This link joins the shoulder and elbow of a welding robot, 400 a year. Datum: the shoulder axis, with y measured along it from the robot's mid-plane.

The shoulder reducer's output is a Ø118 face at y = 105, with nine M10 threads on a 92 mm circle. The elbow's, parallel and 625 mm away, is a Ø94 face at y = 80, with nine M8 on 77 mm. Both have a Ø40 bore, 12 mm deep, at the centre. Their fixed cases, Ø135 and Ø113, end 3 mm short of those faces and need seals of Ø155 × 8 and Ø125 × 7. Round the two axes the neighbouring housings end at y = 91 and 66; farther out, the elbow's stop lugs reach y = 83.

Peak torques are 1,029 and 612 N m, and the link must be stiff. Just past its travel it meets polyurethane stops 111.5 mm from the shoulder axis, 23° forward of the centreline, with its own contact faces 28 mm apart. In an overrun at full reach and speed they push back with about 40 kN. The elbow's stops, at about 16 kN, meet it 94 mm from the elbow axis on the shoulder's side, 8° forward of the centreline, on faces 18 mm apart. The link also carries a cable clamp (two M4, 36 mm apart), an M5 earth lug, a cover on either hub and a zero mark for each joint. Our mill takes 600 mm; longer pieces go on a router with small tools.

Stiffness in a slim outline points to ductile iron, and a hollow shape at this volume to sand casting round cores.

The beam narrows to 98 mm deep and 53 mm thick, with 7 mm walls. Its side walls alone carry 1,029 N m at about 30 MPa. A shoulder stop's 40 kN at 111.5 mm makes up to 4.5 kN m, or about 130 MPa. Two round openings in front and two slots behind support the core.

Each hub has an 18 mm floor that the reducer's screws clamp. Nine M10 at 45 kN hold 9 × 45 × 0.12 × 0.046 = 2.2 kN m by friction. The hubs start at y = 93 and 68, 2 mm clear of the housings, and reach over the cases to hold the seals.

At 794 mm long it goes on the router, screwed down through two holes in each hub. A Ø40.06 bore in either floor takes a separate centring plug.

A dog 28 mm wide, cast on the front face, meets the shoulder stops. Their 40 kN, some 17 mm from its root, bends it there at 40,000 × 17 / (23 × 28² / 6) = 226 MPa if its whole foot is backed. As drawn it is not: about half of the foot stands over the hollow, on the 7 mm wall, and the other half alone would see some 450 MPa. So the core must be cut back there to leave 20 mm of iron behind the dog. The iron must be grade 500-7, which yields at about 320 MPa, and the dog is checked for cracks after such an overrun. A second dog, 18 mm wide, meets the elbow's stops. Their 16 kN, some 9 mm from its root, makes 16,000 × 9 / (23 × 18² / 6) = 116 MPa, and less than twice that with the hollow behind part of its foot, so it holds as drawn.

The part in CadQuery (millimetres):

```python
"""Upper arm."""

import math
import cadquery as cq

UPPER_ARM = 625
STOCK, DRAFT, LEAD_IN, JIG_DRILL_POINT = 3, 1.2, 0.5, 118
PITCH = {4: 0.7, 5: 0.8}
TAP_DRILL = {4: 3.3, 5: 4.2}
CLEARANCE = {8: 9, 10: 11}
SLIP = 0.02
WIDE_SLIP = 0.08
CORD, CORD_STEP = 2, 1.6  # O-rings, and the depth of their steps
FLANK_STOCK, MARK_WIDTH = 1.5, 3  # what is milled off the clamp and earth pads; width of the zero marks
OVER = 1.5  # how far the drills' tools run past a face


def facing(way, x=0.0, y=0.0, z=0.0, across=(1, 0, 0)):
    """A plane on a face of the arm that looks along +y or -y."""
    return cq.Plane(origin=(x, y, z), xDir=across, normal=(0, way, 0))


def polar(radius, angle):
    return radius * math.cos(math.radians(angle)), radius * math.sin(math.radians(angle))


def ring(count, circle, start=0.0):
    return [polar(circle / 2, start + k * 360 / count) for k in range(count)]


def corners(width, height):
    return [(i * width / 2, j * height / 2) for i, j in ((1, 1), (-1, 1), (-1, -1), (1, -1))]


SHEET = 4
EARTH_LUG = (9, 1, 18)  # across, thick, reach
SHOULDER_FACE_Y = 105
SHOULDER_STOP_R, SHOULDER_STOP_ANGLE, SHOULDER_DOG = 111.5, -23, (22, 28, 68)  # the dog's depth, width and front
SHOULDER_SEAL = (135, 155, 8)
ARM_PARTING, ARM_WALL, ARM_EDGE, HUB_WALL = 118, 7, 9, 18
SHANK = [(20, 92, 96, 151), (80, 77, 96, 151), (140, 63, 96, 151), (222, 54, 95, 149), (330, 49, 93, 146), (440, 50, 91, 142), (530, 56, 90, 140), (615, 66, 90, 139)]  # x, half width, front, back
BIG_HUB, SMALL_HUB = (98, 93, 153), (71, 68, 141)  # radius, front, back
OPENINGS_X, OPENING_D = (223, 425), 49
SLOTS_X, SLOT_SIZE = (150, 500), (64, 34)  # the core's openings in the back
FIXTURE_HOLES = [(x, side * z) for x, z in ((-40, 76), (562, 44)) for side in (-1, 1)]  # they hold both hubs down for milling
MARK_R, MARK_ANGLE, MARK_Y = 128, 18, 86
BIG_MOUTH, SMALL_MOUTH, CAP_RIM = 118, 100, 11
ELBOW_FACE_Y, ELBOW_STOP_R, ELBOW_STOP_ANGLE, ELBOW_DOG = 80, 94, 188, (22, 18, 74)  # the dog's depth, width and front
ARM_EARTH_AT, EARTH_PAD = (534, 142, 30), (28, 14)  # on bare metal
PLUG_D = 40
CLAMP_SIZE = (20, 48, 21)
CLAMP_HOLES = [(0, -18), (0, 18)]
ARM_CLAMP_X, ARM_CLAMP_Y = 312, 149
ELBOW_SEAL = (113, 125, 7)


def outline(at, points):
    """A closed wire through the points; a third number rounds that corner."""
    path = cq.Workplane(at)
    for k, p in enumerate(points):
        start = corner = cq.Vector(*p[:2])
        if len(p) > 2:
            before, after = [(cq.Vector(*q[:2]) - corner).normalized() for q in (points[k - 1], points[(k + 1) % len(points)])]
            half = before.getAngle(after) / 2
            start = corner + before * (p[2] / math.tan(half))
            middle = corner + (before + after).normalized() * (p[2] / math.sin(half) - p[2])
            end = corner + after * (p[2] / math.tan(half))
        path = path.lineTo(start.x, start.y) if k else path.moveTo(start.x, start.y)
        if len(p) > 2:
            path = path.threePointArc((middle.x, middle.y), (end.x, end.y))
    return path.close()


def rectangle(at, width, height, radius):
    return outline(at, [(u, v, radius) for u, v in corners(width, height)])


def spin(points, x=0.0, z=0.0):
    """Revolves (radius, y) points about the line along y through x and z."""
    return outline(cq.Plane(origin=(x, 0, z), xDir=(1, 0, 0), normal=(0, 0, 1)), points).revolve(360, (0, 0, 0), (0, 1, 0))


def drilled(x, y, spots, d, depth):
    """Through holes, from the back face at y downward."""
    return cq.Workplane(facing(1, x, y + OVER)).pushPoints(spots).circle(d / 2).extrude(-depth - 2 * OVER)


def threads(x, y, z, size, engaged):
    """A blind tapped hole, from the back face at y downward."""
    tap = math.ceil(2 * (engaged + 1.6 * PITCH[size])) / 2
    depth = tap + math.ceil(4 * PITCH[size]) / 2
    r = TAP_DRILL[size] / 2
    return spin([(0, y + OVER), (size / 2, y + OVER), (size / 2, y - tap), (r, y - tap), (r, y - depth),
        (0, y - depth - r / math.tan(math.radians(JIG_DRILL_POINT / 2)))], x, z)


def even(rows, count):
    """Rows at even steps, on curves that pass through the given ones and never overshoot them."""
    steps = [math.hypot(b[0] - a[0], max(abs(v - u) for u, v in zip(a[1:], b[1:]))) for a, b in zip(rows, rows[1:])]
    rates = [[(v - u) / h for u, v in zip(a, b)] for a, b, h in zip(rows, rows[1:], steps)]
    slopes = [rates[0], *([2 * p * q / (p + q) if p * q > 0 else 0 for p, q in zip(a, b)] for a, b in zip(rates, rates[1:])), rates[-1]]
    out = []
    for i in range(count):
        s, k = i * sum(steps) / (count - 1), 0
        while k < len(steps) - 1 and s > steps[k]:
            s, k = s - steps[k], k + 1
        t, h = s / steps[k], steps[k]
        out.append([(1 + 2 * t) * (1 - t) ** 2 * a + t * (1 - t) ** 2 * h * p + t * t * (3 - 2 * t) * b + t * t * (t - 1) * h * q
            for a, b, p, q in zip(rows[k], rows[k + 1], slopes[k], slopes[k + 1])])
    return out


HUBS = ((0, BIG_HUB, BIG_MOUTH, SHOULDER_SEAL, SHOULDER_FACE_Y), (UPPER_ARM, SMALL_HUB, SMALL_MOUTH, ELBOW_SEAL, ELBOW_FACE_Y))


def shank(wall=0.0, span=(0, UPPER_ARM)):
    """The waisted beam between the hubs, or with a wall its hollow."""
    sections = []
    for x, half, front, back in even(SHANK, 15):
        lean, edge = math.tan(math.radians(2)), max(ARM_EDGE - wall, 4)
        side = [(half - wall - lean * (ARM_PARTING - front), front + wall, edge), (half - wall, ARM_PARTING),
            (half - wall - lean * (back - ARM_PARTING), back - wall, edge)]
        if span[0] <= x <= span[1]:
            plane = cq.Plane(origin=(x, 0, 0), xDir=(0, 0, -1), normal=(1, 0, 0))
            sections.append(outline(plane, [*side, *((-p[0], *p[1:]) for p in side[::-1])]).val())
    return cq.Workplane(obj=cq.Solid.makeLoft(sections))


skin = shank()
for x, (r, front, back), mouth, seal, face in HUBS:
    skin = skin.union(spin([(0, front), (r - 0.03 * (ARM_PARTING - front), front, 3), (r, ARM_PARTING), (r - 1, back, 6), (0, back)], x))
    skin = skin.cut(spin([(0, front - 1), (seal[0] / 2, front - 1), (seal[0] / 2 - 1, face - STOCK), (0, face - STOCK)], x))

# pad of the elbow's zero mark, the two stop dogs, and the pads of the harness clamp and the earth lug
arc = [polar(MARK_R, 180 + a) for a in (-MARK_ANGLE, 0, MARK_ANGLE)]
skin = skin.union(
    cq.Workplane(facing(-1, UPPER_ARM, 94))
    .moveTo(*arc[0])
    .threePointArc(arc[1], arc[2])
    .lineTo(-50, arc[2][1])
    .lineTo(-50, arc[0][1])
    .close()
    .extrude(94 - MARK_Y, taper=12)
)
for x, radius, angle, (depth, width, front), root in ((0, SHOULDER_STOP_R, SHOULDER_STOP_ANGLE, SHOULDER_DOG, 100), (UPPER_ARM, ELBOW_STOP_R, ELBOW_STOP_ANGLE, ELBOW_DOG, 92)):
    (u, w), (i, k) = polar(radius, angle), polar(1, angle)
    skin = skin.union(rectangle(facing(-1, x + u, root, w, (i, 0, k)), depth + 1, width + 0.5, 3).extrude(root - front, taper=DRAFT))
earth_x, earth_y, earth_z = ARM_EARTH_AT
skin = skin.union(rectangle(facing(1, ARM_CLAMP_X, ARM_CLAMP_Y - 6), CLAMP_SIZE[0] + 6, CLAMP_SIZE[1] + 6, 6).extrude(6 + FLANK_STOCK, taper=10))
skin = skin.union(rectangle(facing(1, earth_x + 7, earth_y - 6, earth_z), *EARTH_PAD, 6).extrude(6 + FLANK_STOCK, taper=10))

# The hollows of the beam and of the two hubs, and the openings of the beam, which carry its core
reach = 42
rooms = shank(ARM_WALL, (100, 545))
for x in OPENINGS_X:
    rooms = rooms.union(cq.Workplane(facing(-1, x, 110)).circle((OPENING_D + 0.6) / 2).extrude(reach, taper=DRAFT))
for x in SLOTS_X:
    rooms = rooms.union(cq.Workplane(facing(1, x, 126)).slot2D(*SLOT_SIZE).extrude(reach, taper=DRAFT))
for x, (r, front, back), mouth, seal, face in HUBS:
    floor, bore = face + HUB_WALL + STOCK, PLUG_D / 2 - 4
    rooms = rooms.union(spin([(0, face - 16), (bore - 0.5, face - 16), (bore, floor), (r - 11, floor, 5), (r - 11, back - 12, 4), (mouth / 2, back - 12),
        (mouth / 2, back + 1), (mouth / 2 - 2, back + 24), (0, back + 24)], x))

arm = skin.cut(rooms)

# fixture holes
for k, hub, depth, mouth in ((0, BIG_HUB, 60, 7.5), (2, SMALL_HUB, 51, 10.5)):
    r, back = 6.6 / 2, hub[2]
    for x, z in FIXTURE_HOLES[k : k + 2]:
        arm = arm.cut(spin([(0, back + OVER), (mouth / 2 + OVER, back + OVER), (r, back + r - mouth / 2), (r, back - depth - OVER), (0, back - depth - OVER)], x, z))

for x, (r, front, back), mouth, seal, face in HUBS:
    # cap recess, screw face and O-ring step
    plug_face = face + HUB_WALL
    step_r, screw_r, cap_r = (PLUG_D + 2.7 * CORD) / 2, (mouth - 2) / 2, (mouth + 2 * CAP_RIM + 1) / 2
    arm = arm.cut(spin([(0, plug_face - CORD_STEP), (step_r, plug_face - CORD_STEP), (step_r, plug_face), (screw_r, plug_face),
        (screw_r, back - SHEET), (cap_r, back - SHEET), (cap_r, back + 1), (0, back + 1)], x))
    # seal seat, reducer face and plug bore
    seal_r, face_r, plug_r = seal[1] / 2, (seal[0] + 5) / 2, (PLUG_D - SLIP + WIDE_SLIP) / 2
    arm = arm.cut(spin([(0, front), (seal_r + LEAD_IN, front), (seal_r, front + LEAD_IN), (seal_r, front + seal[2]), (face_r, front + seal[2]),
        (face_r, face), (plug_r + LEAD_IN, face), (plug_r, face + LEAD_IN), (plug_r, plug_face - 1), (0, plug_face - 1)], x))

# clamp pad and earth face
arm = arm.cut(rectangle(facing(1, ARM_CLAMP_X, ARM_CLAMP_Y), CLAMP_SIZE[0] + 12, CLAMP_SIZE[1] + 12, 8).extrude(3))
arm = arm.cut(rectangle(facing(1, earth_x + 7, earth_y, earth_z), EARTH_PAD[0] + 2, EARTH_PAD[1] + 2, 6).extrude(3))

# zero marks: each is one of the two grooves that stand in line when an axis is at zero
arm = arm.cut(cq.Workplane(facing(-1, 112, SHANK[1][2] + 1)).slot2D(22, MARK_WIDTH).extrude(2))
arm = arm.cut(cq.Workplane(facing(-1, UPPER_ARM - 110, MARK_Y + 1)).slot2D(32, MARK_WIDTH).extrude(2))

# screw holes of the clamp, the reducers' outputs, the earth lug, the plugs and the caps
arm = arm.cut(drilled(ARM_CLAMP_X, ARM_CLAMP_Y, CLAMP_HOLES, 4, 10))
arm = arm.cut(drilled(0, SHOULDER_FACE_Y + HUB_WALL, ring(9, 92, 20), CLEARANCE[10], HUB_WALL))
arm = arm.cut(drilled(UPPER_ARM, ELBOW_FACE_Y + HUB_WALL, ring(9, 77, 20), CLEARANCE[8], HUB_WALL))
arm = arm.cut(threads(earth_x, earth_y, earth_z, 5, 8 - EARTH_LUG[1]))
for x, hub, mouth, seal, face in HUBS:
    for u, v in ring(3, 53):
        arm = arm.cut(threads(x + u, face + HUB_WALL, -v, 4, 12 - 5))
    arm = arm.cut(drilled(x, hub[2] - SHEET, ring(6, mouth + CAP_RIM, 30), 4, 12 - SHEET))

result = arm
```
